Holds a thin code disc on a stepper's shaft, true and at the right height, with no adjustment at assembly. Heights are from the rear bearing's upper face.
- Shaft: 9.97 mm, with a flat 4.4 mm from the axis, between 9.8 and 15.8 up.
- Bearing: inner ring 12.9 mm outside, turning; outer ring 13.4 mm inside, standing still.
- Fixed parts round the shaft leave a 13 mm hole up to 4.5.
- Disc: 25 x 0.2 mm, 13 mm bore, 500 lines, bonded. It runs in a sensor slot 1.8 mm high, centred at 9.7.
- The sensor's body comes within 7.8 mm of the axis, above and below the disc.
- A roof lies at 17.2.
- Speed up to 500 rpm; only the disc's inertia to drive.

Setting a disc in a slot by gauge takes time and can go wrong. Here the hub simply stands on the bearing's inner ring, and its own length sets the height.

A 12.4 mm sleeve reaches 9.8 mm down. It lands only on the turning ring and clears the 13 mm hole by 0.3 mm. The disc is bonded under a shoulder at that height, so its middle is at 9.7 mm, centred in the slot. A 12.98 mm spigot centres its bore.

Above the shoulder the head is 15 mm wide and 6 mm high. That passes the sensor by 0.3 mm and leaves 2.5 mm of wall for an M3 set screw, which bears on the shaft's flat.

It is turned from 6061 aluminium. Bore, sleeve end, spigot and disc seat come from one chucking, so the disc runs as true as the bore.

The part in CadQuery (millimetres):

```python
"""Encoder hub. The disc is bonded under its shoulder, at z = 0; its sleeve stands on the bearing's inner ring."""

import cadquery as cq

FRONT_H, REAR_H = 10, 9
LEAD_IN = 0.3
SHEET = 0.5
STATOR_SHEETS = 63
STACK = STATOR_SHEETS * SHEET  # stack and cores are built up by height, bonded and faced within 0.05; their sheets are drawn at 0.5 each
CORE_SHEETS = 25
MAGNET_H = 2.5
SPACER_H = 3.5
BEARING_BORE = 10
BEARING_W = 5
REAR_Z = FRONT_H + STACK
BACK_Z = REAR_Z + REAR_H
CORE_H = CORE_SHEETS * SHEET
MAGNET_Z = FRONT_H + (STACK - MAGNET_H) / 2
ROTOR_TOP_Z = MAGNET_Z + MAGNET_H + CORE_H
REAR_BEARING_Z = ROTOR_TOP_Z + SPACER_H
BASE_T = 2
HUB_D, HUB_H, HUB_SPIGOT_D, HUB_SPIGOT, HUB_SLEEVE_D, HUB_SCREW = 15, 6, 12.98, 1, 12.4, 3
DISC_T = 0.2
SENSOR_H = 10.2
SENSOR_FOOT = BASE_T + 0.1
SLOT_H = SENSOR_FOOT + SENSOR_H / 2
DISC_H = SLOT_H + DISC_T / 2  # its upper face
HUB_SLEEVE = BACK_Z + DISC_H - REAR_BEARING_Z - BEARING_W  # the hub stands on the rear bearing, which sets the disc midway in the slot

r, bore, spigot, sleeve = HUB_D / 2, BEARING_BORE / 2, HUB_SPIGOT_D / 2, HUB_SLEEVE_D / 2

# A half section (radius, height) to revolve about z.
hub = (
    cq.Workplane("XZ")
    .polyline([
        (bore + LEAD_IN, -HUB_SLEEVE), (sleeve, -HUB_SLEEVE), (sleeve, -HUB_SPIGOT), (spigot, LEAD_IN - HUB_SPIGOT), (spigot, 0),
        (r, 0), (r, HUB_H), (bore, HUB_H), (bore, LEAD_IN - HUB_SLEEVE),
    ])
    .close()
    .revolve(360, (0, 0, 0), (0, 1, 0))
)
screw = cq.Workplane("XZ", origin=(0, 0, HUB_H / 2)).circle(HUB_SCREW / 2).extrude(-HUB_D)

result = hub.cut(screw)
```
